- Closes the valve bore of a cryopump's drive and feeds it helium at up to 25 bar.
- Datum: centre of the joint face, z outward.
- Housing: 56 mm bore, O-ring step out to 62.4 mm, M5 threads at x ±27.5, y ±27.5.
- Valve stator: its body ends at z −3. Its 27.8 mm tail reaches z 6.5, with an O-ring at z 3 for a 28 mm bore. A spring, 13 mm outside and 14 mm long as fitted, starts inside the tail at z −1.
- The stator must not turn: it has a 3.2 mm hole at x 21, y 0 for a 3 mm pin.
- The supply block bolts to the +x side by two M5 screws, 25 mm apart in y. It has a 7 mm gas hole midway between them, sealed by an O-ring track 12.4 mm across.
- 300 a year.

At 25 bar the gas can push with 2.5 × 3,058 = 7.6 kN, or 1.9 kN on each M5 screw. The cover is milled from 6061-T6, 72 mm square, with a 55.9 mm spigot that centres it.

The spring's length puts the floor of the 28 mm room at z 13. The feed enters at z 9.5, just beyond the stator's tail, so the tail leaves it open.

That feed sets the thickness. The supply block's O-ring track needs flat metal from z 3.3 to z 15.7, so a rib 18 mm thick runs across the middle and leaves 5 mm behind the room. Outside it the cover drops to 8 mm on one side and 13 mm on the other. Counterbores on the thicker side bring all four screw heads to 8 mm, so one screw length serves.

The stop pin's hole is 6 mm deep and ends 3 mm short of the feed. A 1 mm chamfer leads the tail's O-ring in.

CAD program (OpenSCAD, mm):

```openscad
// Valve cover.

$fn = 96;
eps = 0.01;

function polar(r, angles) = [for (a = angles) [r * cos(a), r * sin(a)]];
function corners(x, y) = [[x, y], [-x, y], [-x, -y], [x, -y]];

// M5 screws
PITCH = 0.8;
TAP_DEPTH = 14;
CLEAR = 5.5;
COUNTERBORE = 9.5;

SLIP = 0.1;
GAS_D = 6;
VALVE_BORE = 56;
TAIL_D = 28;
TAIL_CHAMFER = 1;
STOP_PIN = 3;
STOP_PIN_AT = polar(21, [0]);
STOP_PIN_SEAT = 6;
COVER_W = 72;
COVER_CORNER = 9;
COVER_T = 8;
COVER_TOP_T = 13;
COVER_RIB_T = 18;
COVER_RIB = [-22, 17];
COVER_SLOPE = 6;
COVER_SCREWS = corners(27.5, 27.5);
COVER_SPIGOT = 2.6;
COVER_ROOM = 13;
FEED_AT = 9.5;
BLOCK_SCREWS = polar(12.5, [90, 270]);
CENTRE = [[0, 0]];

low = COVER_RIB[0];
high = COVER_RIB[1];
half = COVER_W / 2;

module disc(d, z0, z1, at = CENTRE) {
    for (p = at)
        translate([p[0], p[1], min(z0, z1)])
            cylinder(d = d, h = abs(z1 - z0));
}

// A blind thread, drilled two pitches deeper.
module tapped(size, mouth, end, at = CENTRE) {
    deeper = (end > mouth ? 2 : -2) * PITCH;
    open = mouth + (end > mouth ? -eps : eps);
    disc(size, open, end, at);
    disc(size - PITCH, open, end + deeper, at);
}

// Stepped section with a sloped rib, drawn in Y and Z.
module section() {
    side = half + eps;
    polygon([
        [-side, 0], [side, 0], [side, COVER_TOP_T], [high, COVER_TOP_T],
        [high, COVER_RIB_T], [low + COVER_SLOPE, COVER_RIB_T],
        [low, COVER_RIB_T - COVER_SLOPE], [low, COVER_T], [-side, COVER_T]
    ]);
}

module plate() {
    intersection() {
        rotate([90, 0, 90])
            linear_extrude(height = COVER_W + 2 * eps, center = true)
                section();
        translate([0, 0, -eps])
            linear_extrude(height = COVER_RIB_T + 2 * eps)
                offset(r = COVER_CORNER)
                    square(COVER_W - 2 * COVER_CORNER, center = true);
    }
}

difference() {
    union() {
        plate();
        disc(VALVE_BORE - SLIP, -COVER_SPIGOT, eps);
    }

    disc(TAIL_D, -COVER_SPIGOT - eps, COVER_ROOM);
    translate([0, 0, -COVER_SPIGOT - eps])
        cylinder(r1 = TAIL_D / 2 + TAIL_CHAMFER + eps, r2 = TAIL_D / 2 - eps,
                 h = TAIL_CHAMFER + 2 * eps);

    disc(STOP_PIN, -COVER_SPIGOT - eps, STOP_PIN_SEAT - COVER_SPIGOT, STOP_PIN_AT);

    disc(CLEAR, -eps, COVER_RIB_T, COVER_SCREWS);
    disc(COUNTERBORE, COVER_T, COVER_RIB_T, [COVER_SCREWS[0], COVER_SCREWS[1]]);

    translate([0, 0, FEED_AT])
        rotate([0, 90, 0]) {
            disc(GAS_D, 0, half + eps);
            tapped(5, half, half - TAP_DEPTH, BLOCK_SCREWS);
        }
}
```
